This part is the pelvis of a 1.9 kg walking robot and also houses its battery. Measure from its underside, midway along it and 33 mm behind its front: x sideways, y backward, z up. Three brackets stand on top at z = 30, and two hip units hang below at z = 0; each fastens by four M3 screws on a 14 mm circle around an 8 mm hole, at x = 0 and ±34.5 above and ±34.5 below, all on y = 0. The middle bracket's screws have their heads inside the beam, and a 2 mm key reaches them from below, through the same pattern at x = 0. A tray 90 mm long goes in from behind and needs 26 mm of clear height; foam in front of the battery ends at y = -31, and the battery leaves through the right end. A rear plate rests at y = 24, passing on falls at x = ±24, and takes M3 screws at y = 15.5, x = ±10 below and ±11.5 above. One hip may carry 19 N and 1.08 N m. 2,000 are needed a year.

The battery needs a space open at the back and ends, with flat seats above and below. A channel gives all of that from one 2 mm sheet of aluminium 5052-H32, laser-cut and given two bends. The flanges are up to 57 mm deep and the web only 30 mm high, so at the second bend the first flange would strike a straight punch. A punch 26 mm wide therefore presses both bends at once into a U-shaped die.

The web stands in front, with its inner face at y = -31. The flanges are 26 mm apart inside. They run back to y = 12 at the ends, but to y = 24 over the middle 60 mm, where the rear plate stands on their edges at x = ±24.

With 19 N at 32 mm from the web, and only half the length working, the flange sees 19 × 32 / (45 × 2² / 6) = 20 N/mm². A stalled hip servo tilts the flange's end, with 1080 / (30.6 × 2² / 6) = 53 N/mm² across the hole pattern. The sheet yields at about 190.

The web has no holes, as nothing fastens there. The battery lies 2 mm behind it, and if the web repeated the three hole patterns, an M3 nut put there, 2.4 mm high, would press 0.4 mm into the cells. The plain web also saves drilling six holes after bending: they would come within 2.4 mm of the bends, and be pulled out of shape if they were cut before. The inside radius is 2 mm, one sheet thickness.

The part in build123d (millimetres):

```python
"""Waist beam. A channel along x that opens to the back; the flanges' patterns lie on y = 0. The web has none, as the battery lies 2 behind it."""

import functools
from build123d import *

T = 2
BEND_R = 2  # one sheet thickness, so that the bends don't crack
CENTRE_HOLE = 8
BOLT_HOLE = 3.2
BOLT_R = 7
CORNER_R = 2
BEAM_L = 90
BEAM_H = 30
BEAM_PITCH = 34.5
BEAM_FRONT = 33
BEAM_BACK = 12
BEAM_TAIL = 60  # the width over which both flanges run on to the carrier, which is the rear plate
CARRIER_Y = 24
CARRIER_SCREW_Y = 15.5
CARRIER_SCREW_X = (10, 11.5)  # below, between the hip units; above, where the key passes beside the robot's head
FROM_EDGE = (Align.CENTER, Align.MIN)


@functools.cache
def horn_pattern(angle=0, centre=CENTRE_HOLE):
    with BuildSketch() as pattern:
        Circle(centre / 2)
        with PolarLocations(BOLT_R, 4, angle):
            Circle(BOLT_HOLE / 2)
    return pattern.sketch


FLANGES = (T / 2, BEAM_H - T / 2)
CARRIER_SCREWS = [[(side * x, CARRIER_SCREW_Y) for side in (-1, 1)] for x in CARRIER_SCREW_X]

with BuildPart() as beam:
    with BuildSketch(Plane.YZ):
        with Locations((-BEAM_FRONT, 0)):
            RectangleRounded(2 * BEAM_L, BEAM_H, BEND_R + T, align=Align.MIN)
        with Locations((T - BEAM_FRONT, T)):
            RectangleRounded(2 * BEAM_L, BEAM_H - 2 * T, BEND_R, align=Align.MIN, mode=Mode.SUBTRACT)
    extrude(amount=BEAM_L / 2, both=True)
    with BuildSketch() as plan:
        with Locations((0, -BEAM_FRONT)):
            Rectangle(BEAM_L, BEAM_FRONT + BEAM_BACK, align=FROM_EDGE)
            Rectangle(BEAM_TAIL, BEAM_FRONT + CARRIER_Y, align=FROM_EDGE)
        fillet(plan.vertices().filter_by_position(Axis.Y, 0, CARRIER_Y), CORNER_R)
        with GridLocations(BEAM_PITCH, 0, 3, 1):
            add(horn_pattern(), mode=Mode.SUBTRACT)
    extrude(amount=BEAM_H, mode=Mode.INTERSECT)
    for z, screws in zip(FLANGES, CARRIER_SCREWS):
        with Locations(*[(x, y, z) for x, y in screws]):
            Cylinder(BOLT_HOLE / 2, T, mode=Mode.SUBTRACT)

result = beam.part
```
